An oil diffusion pump has a stack of loose jet stages on its boiler floor, and this part holds the stack down, lets it lift off for yearly cleaning, and stays behind on the floor. It stands upright on the pump's axis in a well in the 304L floor; measured from the well's bottom, the stack's top face with its 8.2 mm hole lies at 380.7 mm, and a cold cover hangs at 408.5 mm. On the stack sits a spring of 9.2 mm bore and 7 N/mm, 16 mm long when free, which a washer of 6.4 mm bore and an M6 nut, together 6.8 mm high, must hold at 12 mm without anyone judging the tension, in silicone oil vapour at about 220 °C and against inrushing air of at most 1 bar under the stack's 125 mm foot; 300 are needed a year.

The spring's length has to come from the part, so the rod has a shoulder 392.7 mm up: 380.7 mm to the stack plus 12 mm of spring. The washer stops there, and the spring gives 4 mm × 7 N/mm = 28 N as soon as the nut is home; turning it harder only stretches the rod.

The 8 mm diameter suits everything that slides over it. It leaves the washer a ledge of 0.8 mm all round, passes the spring with 0.6 mm to spare, and nearly fills the 8.2 mm hole, so little vapour escapes.

Above the shoulder come a 2 mm relief, 4.4 mm across, where the threading tool runs out, and M6 to the tip at 401.7 mm. That takes the whole nut and stays 6.8 mm below the cover.

The relief is the weakest section. Inrushing air gives π/4 × 125² × 0.101 = 1,240 N, and over 15.2 mm² that is 82 MPa. 304L still yields at about 110 MPa when hot. The nut loads the relief too, as it clamps the washer to the shoulder: the 8 Nm common for M6 would pull with about 8 / (0.2 × 0.006) = 6,700 N, or 440 MPa, and neck the rod. The nut must therefore be tightened to 1 Nm only, which gives 830 N, or 55 MPa. Inrushing air lifts the washer off the shoulder before it reaches its full force, so the two do not add up and 82 MPa remains the highest stress. It is turned from bar and welds directly to the 304L floor.

CAD program (FreeCAD, mm):

```python
"""Tie rod."""

import FreeCAD as App
import Part
from FreeCAD import Vector

SHIELD_Z = 1
DIMPLE = 5.5  # sinks the shield screw, so that the pump stands on a bench
LONG_NUT_H = 20
CLAMP_T = 4
HEATER_H = 12
CLAMP_SPRINGS, CLAMP_SPRING_H = 3, 1  # 1.25 high when free; they keep 1 kN on the heater
LONG_NUT_Z = SHIELD_Z + DIMPLE
CLAMP_Z = LONG_NUT_Z + LONG_NUT_H + CLAMP_SPRINGS * CLAMP_SPRING_H
HEATER_Z = CLAMP_Z + CLAMP_T
BOILER_Z = HEATER_Z + HEATER_H
FLOOR_T = 8
WELL = 3
FLOOR_Z = BOILER_Z + FLOOR_T
JET_T = 1.2
JET_TOPS = (302, 366, 430)
TIE_D = 8
TIE_THREAD = 6
TIE_THREAD_L = 9
TIE_RELIEF_D = 4.4
TIE_RELIEF_L = 2
SPRING_L = 12
SPRING_Z = JET_TOPS[2] + JET_T
TIE_L = SPRING_Z + SPRING_L - FLOOR_Z + WELL  # to the shoulder that sets the spring

r, neck, start, tip = TIE_THREAD / 2, TIE_RELIEF_D / 2, TIE_L + TIE_RELIEF_L, TIE_L + TIE_THREAD_L

rod = Part.makeCylinder(TIE_D / 2, TIE_L)
relief = Part.makeCylinder(neck, TIE_RELIEF_L, Vector(0, 0, TIE_L))
thread = Part.makeCylinder(r, tip - 0.7 - start, Vector(0, 0, start))
end = Part.makeCone(r, r - 0.7, 0.7, Vector(0, 0, tip - 0.7))

result = rod.multiFuse([relief, thread, end]).removeSplitter()
Part.show(result)
```
